Four a year, please: a cover for the open bottom of the servos in a robot's middle joint. One of them is the lowest point of the robot, so the lead must leave sideways and height counts; 12 mm is the limit.

Heights run outward from the case's bottom, x from the output axis toward the motor. The case is 23 × 12 mm, from x = −6. The motor, at x = 11, is 9 mm round to height 5 and 5 mm round to 6.5. A circuit board at x = 1.5 stands 1.5 high.

Screws of 1.2 × 22 mm go in at x = −4.5 and 15.5, y = ±4.5, and bite from 11 to 16.7 mm inside the case. The lead passes the end wall at x = −6 in a rubber grommet, 4.4 wide and 3.8 high, that must be pinched. It starts 0.8 mm behind the datum, where a soft ring, 27 × 16 outside, wants about 75 N.

A sideways lead needs height inside, so this is a cup and not a flat plate. It is 27 × 16 mm and 7 high, with a hollow 5.3 deep that clears the motor's body by 0.3 mm and lets the lead run in to the circuit board. Only the narrow end of the motor needs more. A 9 mm boss covers it and brings the total to 9.5 mm at that one spot.

A notch 4.4 mm wide and 3.4 high in the end wall closes over the grommet and squeezes it by 0.4 mm, which grips the lead.

Four posts bear on the case, and a 0.8 mm skirt presses the soft ring. The screw heads are sunk 1 mm, so the screws reach 16 mm into the case and bite 5 mm, short of the limit.

I print it in resin with the hollow side up. The joint face stays free of support marks, and four a year need no mould.

CAD program (build123d, mm):

```python
"""Joint cover. Origin in the face that bears on the servo, Z outward."""

from build123d import *

CASE_L = 23
CASE_W = 12
CASE_NOSE = 6
MOTOR_X = 11
BRUSH_D = 5
CASE_SCREWS = [(x, y) for x in (-4.5, 15.5) for y in (-4.5, 4.5)]
CASE_X = CASE_L / 2 - CASE_NOSE
FIT = 0.15
LEAD_IN = 0.4
M12_CLEAR = 1.4
M12_HEAD = 3
BOX_L, BOX_W, BOX_R = 27, 16, 0.6
COVER_R = 1
HUMP_T = 8.5
COVER_ROOF, COVER_POST_D, COVER_SINK, WELL_D, WELL_H = 1.7, 5.2, 1, 9.4, 7  # inside the covers
SKIRT_H = 0.8
CUP_T, PIP_D, PIP_H, NOTCH_W, NOTCH_H = 7, 9, 2.5, 4.4, 2.6
UP = (Align.CENTER, Align.CENTER, Align.MIN)


def case_frame():
    """The ring of a cover's skirt and of its gasket, round the servo's case."""
    with BuildSketch(mode=Mode.PRIVATE) as frame:
        with Locations((CASE_X, 0)):
            RectangleRounded(BOX_L, BOX_W, COVER_R)
            RectangleRounded(CASE_L + 2 * FIT, CASE_W + 2 * FIT, BOX_R, mode=Mode.SUBTRACT)
    return frame.sketch


def cover_room(depth):
    """The hollow of a cover, between its four screw posts."""
    with BuildPart(mode=Mode.PRIVATE) as room:
        with BuildSketch():
            with Locations((CASE_X, 0)):
                Rectangle(CASE_L, CASE_W)
            with Locations(*CASE_SCREWS):
                Circle(COVER_POST_D / 2, mode=Mode.SUBTRACT)
            with Locations((MOTOR_X, 0)):
                Circle(WELL_D / 2)
        extrude(amount=depth)
    return room.part


with BuildPart() as cover:
    with BuildSketch():
        with Locations((CASE_X, 0)):
            RectangleRounded(BOX_L, BOX_W, COVER_R)
    extrude(amount=CUP_T)
    extrude(case_frame(), -SKIRT_H)
    fillet(cover.faces().sort_by(Axis.Z)[-1].edges(), BOX_R)
    # Round boss over the motor's end
    with Locations((MOTOR_X, 0, CUP_T)):
        Cylinder(PIP_D / 2, PIP_H, align=UP)
    fillet(cover.faces().sort_by(Axis.Z)[-1].edges(), BOX_R)
    add(cover_room(CUP_T - COVER_ROOF), mode=Mode.SUBTRACT)
    with Locations((MOTOR_X, 0)):
        Cylinder(BRUSH_D / 2 + LEAD_IN, WELL_H, align=UP, mode=Mode.SUBTRACT)
    # Notch for the lead
    with Locations((-CASE_NOSE, 0, -SKIRT_H)):
        Box(CASE_NOSE, NOTCH_W, SKIRT_H + NOTCH_H, align=UP, mode=Mode.SUBTRACT)
    with Locations(*[(x, y, CUP_T) for x, y in CASE_SCREWS]):
        CounterBoreHole(M12_CLEAR / 2, M12_HEAD / 2, COVER_SINK, HUMP_T)

result = cover.part
```
